- One of six blades in a centrifugal fan wheel, 355 mm across, at 1,900 rpm. The yearly need is 120,000.
- It moves air from the eye to the rim, and also joins the wheel's two plates; it passes on 0.25 Nm.
- Datum: the inlet lip, z 0, and the wheel's axis.
- Back plate: flat, 1.5 mm aluminium, inner face at z 140.5 from R103 outwards.
- Shroud: 1.5 mm aluminium. Its air side is an 8° cone that reaches z 41 at R177.5 and curves with a 30 mm radius into an eye of R120.
- Both plates can be pierced to suit the blade.
- The blade leans backwards and ends at 25° to the tangent.
- Room air, wiped with isopropanol. Stress at most 115 MPa. The wheel must stay light.

Aluminium 5052-H32 keeps the wheel light, needs no paint, and still bends enough for staking. At 120,000 a year the blade is blanked and rolled, so it has a single radius.

An arc of 160 mm radius, centred 74 mm off the axis, ends at R173 and 25° to the tangent. The leading edge is raked from R107 at the back plate to about R125 at the shroud.

At the outer end, 1.5 mm sheet weighs 4 kg/m² and is pressed outwards with 0.025 N/mm² across its face. As a simple strip 100 mm long it sees 0.025 x 100² / 8 x 6 / 1.5² = 83 MPa. Sheet of 1 mm would see 125 MPa. Peaks beside the tabs are still to be tested.

Three tabs at each side, 13 mm long, pass through the plates and are staked to heads of 17 x 3.6 mm. No weld softens the sheet. The innermost front tab ends about 17 mm from the leading edge and holds it against the centrifugal force.

The model, in CadQuery:

```python
"""Blade."""

from math import asin, cos, radians, sin, tan
import cadquery as cq

WHEEL_R = 177.5
SHEET = 1.5
RIM_H = 9
BACK_Z = 142  # the back plate's outer face
EYE_R, BELL_R, OUTLET_Z, SHROUD_SLOPE = 120, 30, 41, 8
BLADE_T = 1.5
BLADE_R = 160
BLADE_OFFSET = 74
BLADE_TAIL, BLADE_NOSE, NOSE_AT_SHROUD = 93, 146, 127  # degrees along the arc
BACK_TABS = (96, 118, 140)
FRONT_TABS = (98, 110, 122)  # the last holds the nose against its centrifugal force
TAB_L, SLOT_L, SLOT_W = 13, 13.4, 1.9
HEAD_L, HEAD_W, HEAD_H, HEAD_BOW = 17, 3.6, 1.1, 0.55  # a tab as staked


def tab_place(angle):
    """On the first blade's arc, x across the sheet and y along it."""
    return (
        cq.Location((BLADE_OFFSET, 0, 0))
        * cq.Location((0, 0, 0), (0, 0, 1), angle)
        * cq.Location((BLADE_R, 0, 0))
    )


def tab_boxes(angles, width, length, bottom, top):
    return (
        cq.Workplane("XY", origin=(0, 0, bottom))
        .pushPoints([tab_place(a) for a in angles])
        .box(width, length, top - bottom, centered=(True, True, False))
    )


def shroud_z(r):
    return OUTLET_Z - (WHEEL_R - r) * tan(radians(SHROUD_SLOPE))


def shroud_line(depth=0):
    """(r, z) of the eye, the bell's start, middle and end, and the outlet, at a depth into the sheet."""
    slope = radians(SHROUD_SLOPE)
    bell_r, bell_z = EYE_R + BELL_R, shroud_z(EYE_R + BELL_R) - BELL_R / cos(slope)
    radius = BELL_R - depth
    middle = radians(135 + SHROUD_SLOPE / 2)
    return [
        (EYE_R + depth, 0),
        (EYE_R + depth, bell_z),
        (bell_r + radius * cos(middle), bell_z + radius * sin(middle)),
        (bell_r - radius * sin(slope), bell_z + radius * cos(slope)),
        (WHEEL_R + depth * sin(slope), OUTLET_Z - depth * cos(slope)),
    ]


def shroud_skin(thickness):
    eye, start, middle, end, outlet = shroud_line()
    eye2, start2, middle2, end2, outlet2 = shroud_line(thickness)
    return (
        cq.Workplane("XZ")
        .moveTo(*eye)
        .lineTo(*start)
        .threePointArc(middle, end)
        .lineTo(*outlet)
        .lineTo(*outlet2)
        .lineTo(*end2)
        .threePointArc(middle2, start2)
        .lineTo(*eye2)
        .close()
        .revolve(360, (0, 0, 0), (0, 1, 0))
    )


def blade_face(proud=0):
    """The blade's convex face, with tabs that stand so far proud of back plate and shroud."""
    eye, start, middle, end, outlet = shroud_line()
    passage = (  # the air passage
        cq.Workplane("XZ")
        .moveTo(0, 0)
        .lineTo(*eye)
        .lineTo(*start)
        .threePointArc(middle, end)
        .lineTo(*outlet)
        .lineTo(WHEEL_R, BACK_Z - SHEET)
        .lineTo(0, BACK_Z - SHEET)
        .close()
        .revolve(360, (0, 0, 0), (0, 1, 0))
    )
    back_tabs = tab_boxes(BACK_TABS, 2 * BLADE_T, TAB_L, BACK_Z + proud - 15, BACK_Z + proud)
    front_tabs = tab_boxes(FRONT_TABS, 2 * BLADE_T, TAB_L, 0, OUTLET_Z).intersect(
        shroud_skin(SHEET + proud)
    )
    rake = BLADE_R * sin(radians(BLADE_NOSE - NOSE_AT_SHROUD))
    nose = (  # the raked leading edge
        cq.Workplane("YZ")
        .polyline([(-rake, 0), (rake, 0), (rake, BACK_Z), (0, BACK_Z)])
        .close()
        .extrude(20, both=True)
        .val()
        .moved(tab_place(BLADE_NOSE))
    )
    room = passage.union(back_tabs).union(front_tabs).cut(cq.Workplane(obj=nose))

    radius = BLADE_R + BLADE_T / 2
    arc_tail, arc_middle, arc_nose = [
        (radius * cos(radians(a)), radius * sin(radians(a)))
        for a in (BLADE_TAIL, (BLADE_TAIL + BLADE_NOSE) / 2, BLADE_NOSE)
    ]
    sheet = (  # the hollow side of a block that lies outside the arc
        cq.Workplane("XY", origin=(BLADE_OFFSET, 0, 0))
        .moveTo(*arc_tail)
        .threePointArc(arc_middle, arc_nose)
        .lineTo(2 * arc_middle[0], 2 * arc_middle[1])
        .close()
        .extrude(BACK_Z + RIM_H)
        .faces("%CYLINDER")
        .val()
    )
    return sheet.intersect(room.val()).Faces()[0]


def tab_head():
    end = (HEAD_L - HEAD_W) / 2
    half = HEAD_W / 2
    radius = (end**2 + (2 * HEAD_BOW) ** 2) / (4 * HEAD_BOW)
    center = HEAD_BOW - radius
    angle = asin(end / radius)
    outer = (center + (radius + half) * cos(angle), (radius + half) * sin(angle))
    inner = (center + (radius - half) * cos(angle), (radius - half) * sin(angle))
    tip = (-HEAD_BOW - half * sin(angle), end + half * cos(angle))
    return (
        cq.Workplane("XY")
        .moveTo(outer[0], -outer[1])
        .threePointArc((HEAD_BOW + half, 0), outer)
        .threePointArc(tip, inner)
        .threePointArc((HEAD_BOW - half, 0), (inner[0], -inner[1]))
        .threePointArc((tip[0], -tip[1]), (outer[0], -outer[1]))
        .close()
        .extrude(HEAD_H)
        .faces(">Z")
        .edges()
        .fillet(0.8)
    )


head = tab_head().val()
blade = cq.Workplane(obj=blade_face(0.2).thicken(BLADE_T))
for a in BACK_TABS:
    blade = blade.union(cq.Workplane(obj=head.moved(cq.Location((0, 0, BACK_Z)) * tab_place(a))))
# staking swells the tab until it fills its slot
blade = blade.union(tab_boxes(BACK_TABS, SLOT_W, SLOT_L, BACK_Z - SHEET, BACK_Z))

front_heads = (  # the front heads follow the shroud
    cq.Workplane("XY")
    .pushPoints([tab_place(a) for a in FRONT_TABS])
    .slot2D(HEAD_L, HEAD_W, 90)
    .extrude(OUTLET_Z)
    .cut(shroud_skin(SHEET))
    .union(tab_boxes(FRONT_TABS, SLOT_W, SLOT_L, 0, OUTLET_Z))
    .intersect(shroud_skin(SHEET + HEAD_H))
)

result = blade.union(front_heads)
```
